- Keeps hair and thread out of a caster wheel's bearing. One sits on each side, so 400,000 a year are needed.
- Distances are from the wheel's mid-plane. The guard stands still; the wheel turns.
- Held on a steel sleeve of 10.01 mm diameter, without loose fasteners.
- Bearing's inner ring: face at 4 mm, 15.1 mm across. The guard backs it up against a sideways shove of 220 N.
- Fork leg: inside face at 14.8 mm, clamped on the sleeve's end; the guard must not take that clamping force.
- Turning rim: bore of 50.5 mm, face at 12.5 mm.
- Turning hub and ribs: 7.5 mm out at radius 16.5 mm, rising to 8.5 mm at the rim. The hub is open inside radius 11.8 mm.
- Seen from outside and wiped clean; wet, -20 to +60 °C.

The guard is a smooth, slightly domed disc with a boss in the middle and a lip round the edge, moulded in polypropylene about 2 mm thick.

The lip runs inside the rim with a gap of 0.6 to 0.8 mm and stops 1 to 1.5 mm short of the ribs, so thread has to turn a corner to get in.

The boss is 14 mm across, small enough to touch only the inner ring. A 220 N shove presses its foot with 220/69 = 3 MPa. Its bore is parallel over only 3 mm, at 9.92 mm diameter, which gives 0.09 mm of interference on the sleeve. The rest opens to 10.4 mm, which eases pressing on and lets the core draw.

The outer face ends 0.1 mm short of the leg, so the leg lands on the sleeve. If the grip relaxes in the heat, the leg still keeps the guard in place. Four ribs, 1.2 mm thick, brace the disc against the boss.

The model, in FreeCAD:

```python
"""Thread guard."""

from math import hypot, radians, sin, tan

import FreeCAD as App
import Part
from FreeCAD import Vector

FORK_T = 2
FORK_W = 33.6
LEG_IN = FORK_W / 2 - FORK_T
BEARING_W = 8
DRAFT_ANGLE = 0.8
DRAFT = tan(radians(DRAFT_ANGLE))
GUARD_R, GUARD_T, GUARD_EDGE_Z, GUARD_FLAT = 24.5, 2, 12.6, 7
GUARD_LIP_Z, BOSS_D, BOSS_MOUTH = 9.7, 14, 10.4
GRIP_D, GRIP_L = 9.92, 3  # pressed on the sleeve, up to the bearing
GUARD_Z = LEG_IN - 0.1  # short of the sleeve's end, so that the leg lands on steel
RIB_T, RIB_L, RIB_H, RIB_COUNT = 1.2, 6, 4, 4


def rounded_profile(corners, radius, z_min, z_max):
    """Closed face in the XZ plane, with the corners between two heights rounded."""
    starts, ends, arcs = [], [], []
    for i, corner in enumerate(corners):
        if not z_min < corner.z < z_max:
            starts.append(corner)
            ends.append(corner)
            arcs.append(None)
            continue
        back = (corners[i - 1] - corner).normalize()
        ahead = (corners[(i + 1) % len(corners)] - corner).normalize()
        half = back.getAngle(ahead) / 2
        start = corner + back * (radius / tan(half))
        end = corner + ahead * (radius / tan(half))
        middle = corner + (back + ahead).normalize() * (radius / sin(half) - radius)
        starts.append(start)
        ends.append(end)
        arcs.append(Part.Arc(start, middle, end).toShape())
    edges = []
    for i, arc in enumerate(arcs):
        edges.append(Part.LineSegment(ends[i - 1], starts[i]).toShape())
        if arc:
            edges.append(arc)
    return Part.Face(Part.Wire(edges))


def rectangle(x, z, length, width):
    """Horizontal rectangle centred on (x, 0, z)."""
    dx, dy = length / 2, width / 2
    return Part.makePolygon([
        Vector(x - dx, -dy, z), Vector(x + dx, -dy, z), Vector(x + dx, dy, z),
        Vector(x - dx, dy, z), Vector(x - dx, -dy, z),
    ])


bore, boss, foot, lip = GRIP_D / 2, BOSS_D / 2, BEARING_W / 2, GUARD_R - GUARD_T
lean = (GUARD_Z - foot) * DRAFT
points = [
    (bore, GUARD_Z), (bore, GUARD_Z - GRIP_L), (BOSS_MOUTH / 2, foot), (boss, foot), (boss + lean, GUARD_Z - GUARD_T),
    (lip, GUARD_EDGE_Z - GUARD_T), (lip + lean, GUARD_LIP_Z), (GUARD_R + lean, GUARD_LIP_Z),
    (GUARD_R, GUARD_EDGE_Z), (GUARD_FLAT, GUARD_Z),
]
section = rounded_profile([Vector(r, 0, z) for r, z in points], 0.8, GUARD_LIP_Z + 0.5, GUARD_Z - 1)
guard = section.revolve(Vector(0, 0, 0), Vector(0, 0, 1), 360)

rib_top = GUARD_Z - GUARD_T + 0.5
rib_x = bore + 1 + RIB_L / 2
rib = Part.makeLoft([
    rectangle(rib_x, rib_top, RIB_L, RIB_T),
    rectangle(rib_x, rib_top - RIB_H, RIB_L - 2 * RIB_H * DRAFT, RIB_T - 2 * RIB_H * DRAFT),
], True)
for i in range(RIB_COUNT):
    guard = guard.fuse(rib.rotated(Vector(0, 0, 0), Vector(0, 0, 1), i * 360 / RIB_COUNT))


def at_rib_root(edge):
    """Whether the edge is where a rib meets the boss or the underside of the guard."""
    c = edge.CenterOfMass
    r = hypot(c.x, c.y)
    beside_rib = min(abs(c.x), abs(c.y)) < RIB_T and boss < r < bore + 1 + RIB_L
    on_boss = r < boss + lean and c.z > rib_top - RIB_H - 0.1
    on_underside = GUARD_Z - GUARD_T - 1 < c.z < rib_top
    return beside_rib and (on_boss or on_underside)


result = guard.makeFillet(0.6, [edge for edge in guard.Edges if at_rib_root(edge)])
Part.show(result)
```
